It closes the fore end of a propeller motor's housing and carries the free end of the shaft. Measure forward from the housing's end face, with z up.
- Housing: 82 mm outside, 70.04 mm bore to H7, four M3 threads on a 76 mm circle at 45°.
- Bearing 6000, 26 x 8 mm, from -2 to +6 mm. It must be free to slide, since the shaft is located at its other end.
- The 10 mm shaft ends at +10 mm, with a circlip 16.2 mm across ahead of the bearing.
- Motor leads leave the windings at -11 mm, 30 mm to port and to starboard.
- The foot of a controller tray hangs on the fore side with two M4 screws at y = ±14, z = -20.
- Dry, 1,900 rpm, 40 a year.

What matters here is that the bearing runs true to the motor's bore. So the pilot and the bearing seat are turned in one chucking, from 6061-T6. The pilot is 70 mm across and enters the housing by 4 mm, which keeps it clear of the windings. Held to h7, it has 0.04 to 0.10 mm of play in the housing, so it sits 0.05 mm off centre at most.

The 26 mm seat is held to H7, in which the bearing slides. It runs on 1 mm past the bearing's fore face before it meets a shoulder. With that gap the bearing can follow the shaft as it grows or as lengths scatter. Ahead of it a 20 mm hole clears shaft and circlip.

A 5 mm flange takes the four M3 screws. Inside their circle a boss 69 mm across stands 12 mm ahead of the housing. It gives the two M4 tray threads 8 mm of depth. Two 10 mm holes, 27.5 mm to either side of the axis, lead the motor's wires through. Both edges of each hole are countersunk to 11 mm to spare the insulation. The aft ones matter as much as the fore ones, since the wires enter there and a sharp edge could cut them.

The part in FreeCAD (millimetres):

```python
"""End bell. X runs forward and Z is up; the housing's end face lies at x = 356."""

import math
import FreeCAD as App
import Part
from FreeCAD import Vector

PITCH = {3: 0.5, 4: 0.7, 5: 0.8, 6: 1, 8: 1.25, 10: 1, 12: 1.5}  # M10 and M12 are fine threads
CLEAR = {3: 3.4, 4: 4.5, 5: 5.5}
DRILL_POINT = 140
FORE = (1, 0, 0)
AFT = (-1, 0, 0)
DIAGONAL = (45, 135, 225, 315)


class Bore:
    """A hole from its mouth into the piece."""

    def __init__(self, at, along, d, depth, kind="drill", sink=0):
        self.at = Vector(*at)
        self.along = Vector(*along)
        self.d = d
        self.depth = depth
        self.kind = kind  # or tap, which is blind
        self.sink = sink  # diameter of a 90 degree countersink


def tan(degrees):
    return math.tan(math.radians(degrees))


def rolled(point, roll):
    """A point turned about the shaft's axis; 90 takes the top to starboard."""
    x, y, z = point
    c, s = math.cos(math.radians(roll)), math.sin(math.radians(roll))
    return x, round(y * c - z * s, 9), round(y * s + z * c, 9)


BEARING_R = 13
BEARING_W = 8
STATOR_X = 319
STATOR_R = 35
STACK = 18
ROTOR_OVERHANG = 2
ROTOR_HUB_END = STATOR_X + STACK + ROTOR_OVERHANG
SPACER_L = 15
FLOAT_X = ROTOR_HUB_END + SPACER_L
DRIVE_R = 41
DRIVE_END = 356
BELL_SCREW_R, BELL_RIM_T, BELL_END, BELL_BOSS_R, BELL_PILOT_L = 38, 5, 368, 34.5, 4
BELL_X = DRIVE_END - BELL_PILOT_L
BELL_AFT = [(BELL_X, STATOR_R - 0.5), (BELL_X + 0.5, STATOR_R), (DRIVE_END, STATOR_R), (DRIVE_END, DRIVE_R)]
BELL_FORE = [(DRIVE_END + BELL_RIM_T, DRIVE_R), (DRIVE_END + BELL_RIM_T, BELL_BOSS_R), (BELL_END - 0.4, BELL_BOSS_R), (BELL_END, BELL_BOSS_R - 0.4)]
BELL_BORE = [(BELL_X, BEARING_R + 0.5), (BELL_X + 0.5, BEARING_R), (FLOAT_X + BEARING_W + 1, BEARING_R), (FLOAT_X + BEARING_W + 1, 10), (BELL_END, 10)]
LEAD_HOLE_Y = 27.5
TRAY_SCREWS = [(-14, -20), (14, -20)]
BELL_CLEAR = [Bore(rolled((DRIVE_END + BELL_RIM_T, 0, BELL_SCREW_R), roll), AFT, CLEAR[3], BELL_RIM_T) for roll in DIAGONAL]
BELL_HOLES = (BELL_CLEAR + [Bore((BELL_END, y, 0), AFT, 10, BELL_END - BELL_X, sink=11) for y in (-LEAD_HOLE_Y, LEAD_HOLE_Y)]
              + [Bore((BELL_X, y, 0), FORE, 8, 2, sink=11) for y in (-LEAD_HOLE_Y, LEAD_HOLE_Y)]  # aft countersinks; their 8 mm tips stay within the holes
              + [Bore((BELL_END, y, z), AFT, 4, 8, "tap") for y, z in TRAY_SCREWS])


def outline(points):
    """A closed face through corners."""
    return Part.Face(Part.makePolygon(points + points[:1]))


def pilot(hole):
    """Diameter and depth of the drill that goes before the tap."""
    return hole.d - PITCH[hole.d], hole.depth + 1.6 * PITCH[hole.d]


def drill(piece, holes):
    """Cuts the holes into the piece."""
    for hole in holes:
        r = hole.d / 2
        side = [(0, 0)]
        side += [(hole.sink / 2, 0), (r, r - hole.sink / 2)] if hole.sink else [(r, 0)]
        side.append((r, -hole.depth))
        if hole.kind == "tap":
            d, depth = pilot(hole)
            side += [(d / 2, -hole.depth), (d / 2, -depth)]
            side.append((0, -depth - d / 2 / tan(DRILL_POINT / 2)))
        else:
            side.append((0, -hole.depth))
        cutter = outline([Vector(x, 0, z) for x, z in side]).revolve(Vector(0, 0, 0), Vector(0, 0, 1), 360)
        cutter.Placement = App.Placement(hole.at, App.Rotation(Vector(0, 0, 1), -hole.along))
        piece = piece.cut(cutter)
    return piece


profile = outline([Vector(x, r, 0) for x, r in BELL_AFT + BELL_FORE + BELL_BORE[::-1]])
bell = profile.revolve(Vector(0, 0, 0), Vector(1, 0, 0), 360)
bell = drill(bell, BELL_HOLES)

result = bell.removeSplitter()
Part.show(result)
```
